An unmanned helicopter carries petrol on both sides of its frame. One tank design should serve left and right, 80 pieces a year.

Datum: on the frame's flat side plate, midway along the lower strap; z up, in mm.

- Two straps, 16 mm wide, hold the tank at z = 0 and z = 176. Behind each is a rubber pad, 60 × 16 mm, squeezed to 4 mm.
- The cover over the tank leaves 142 mm out from the plate.
- Push-in fittings need these holes: 31 mm on top for the filler or vent, 24 mm to one side of the middle; 31 mm toward the plate at z = 44, for a pipe to the other tank; 14 mm at the lowest point; 14 mm in one end at z = -43.
- It holds at least 4.5 litres.
- Hard landings reach 11 g, and the tank must not slide in its straps.

Petrol, a closed hollow shape and 80 a year point to rotational moulding in HDPE. The mould is simple, and there is no seam to leak. The wall is 3 mm.

The tank is an upright cylinder of 76 mm radius, because a strap pulls evenly round a curve. One side is cut flat, 57 mm from the axis, to lie on the pads. With 4 mm of pad it reaches 137 mm out from the plate. At 343 mm high it holds about 5.1 litres.

Each strap lies in a waist 2 mm deep with sloping edges. The waists stop the tank from sliding down in a hard landing, which friction alone might not.

The same moulding, turned by half a turn, fits the other side. All ports are drilled afterwards: two of 31 mm and two of 14 mm. Large radii at the edges help the powder to flow and keep the wall even.

The model, in build123d:

```python
"""Side tank.

The origin is on the cylinder's axis, at the tank's underside; z is up, and y points to the side plate. The brief's datum lies at (0, 61, 77).
TANK_BOTTOM, BALANCE_Z and SIDE_STRAPS_Z are heights above the ground.
"""

from functools import cache
from build123d import *

FRAME_Y, PLATE_T = 80, 4  # inner faces and thickness of the side plates
OUTER_Y = FRAME_Y + PLATE_T
X, Y, Z = Vector(1, 0, 0), Vector(0, 1, 0), Vector(0, 0, 1)


def at(point, way=Z, across=None):
    """The place at a point whose z looks along way."""
    return Plane(point, x_dir=across, z_dir=way).location


def chamfered(points):
    """The corners of a half section (r, z), each with its chamfer as a third number."""
    corners = []
    for before, point, after in zip([points[-1], *points], points, [*points[1:], points[0]]):
        corner = Vector(point[:2])
        corners += [corner + (Vector(p[:2]) - corner).normalized() * point[2] for p in (before, after)] if len(point) > 2 else [corner]
    return [(p.X, p.Y) for p in corners]


def section(points):
    """A half section to revolve about z."""
    return Face(Wire.make_polygon([(r, 0, z) for r, z in chamfered(points)]))


class Drilled(BasePartObject):
    """A plain hole down from each location."""

    def __init__(self, d, depth, point=False):
        super().__init__(Solid.revolve(section([(0, 0), (d / 2, 0), (d / 2, -depth), (0, -depth - 0.3 * d * point)]), 360, Axis.Z), mode=Mode.SUBTRACT)


FILLER_X = -52
TANK_X, TANK_Y, TANK_R, TANK_WAIST, TANK_BOTTOM, TANK_H, TANK_WALL = -28, 145, 76, 74, 347, 343, 3
TANK_NECK, TANK_SIDE_PORT = (FILLER_X - TANK_X, 0), 34
TANK_PORT = (14, 10)
NECK_PORT = (31, 25)
BALANCE_Z = 468
PAD_GAP = 4
BALANCE_PORT = at((0, TANK_Y - OUTER_Y - PAD_GAP, BALANCE_Z - TANK_BOTTOM), Y, -X)
STRAP_W = 16
SIDE_STRAPS_Z = (424, 600)


@cache
def side_tank_body(wall=0):
    """Its flat lies on two pads on the side plate."""
    with BuildPart() as body:
        with BuildSketch(Plane.XY.offset(wall)) as plan:
            Circle(TANK_R - wall)
            with Locations((0, TANK_Y - OUTER_Y - PAD_GAP - wall)):
                Rectangle(200, 40, align=(Align.CENTER, Align.MIN), mode=Mode.SUBTRACT)
            fillet(plan.vertices().group_by(Axis.Y)[-1], 20 - wall)
        extrude(amount=TANK_H - 2 * wall)
        fillet(body.edges().group_by(Axis.Z)[0] + body.edges().group_by(Axis.Z)[-1], 14 - wall)
        floor, half = TANK_WAIST - wall, STRAP_W / 2 + 0.3 + 0.4 * wall
        for z in SIDE_STRAPS_Z:  # a waist for each strap
            revolve(Pos(0, 0, z - TANK_BOTTOM) * section([(floor, -half), (floor + 5, -half - 5), (floor + 5, half + 5), (floor, half)]), Axis.Z, mode=Mode.SUBTRACT)
    return body.part


@cache
def make_side_tank():
    with BuildPart() as tank:
        add(side_tank_body())
        add(side_tank_body(TANK_WALL), mode=Mode.SUBTRACT)
        with Locations(Pos(*TANK_NECK, TANK_H), BALANCE_PORT):
            Drilled(NECK_PORT[0], 6)
        with Locations(at((0, 0, 0), -Z), at((TANK_R, 0, TANK_SIDE_PORT), X)):
            Drilled(TANK_PORT[0], 6)
    return tank.part


result = make_side_tank()
```
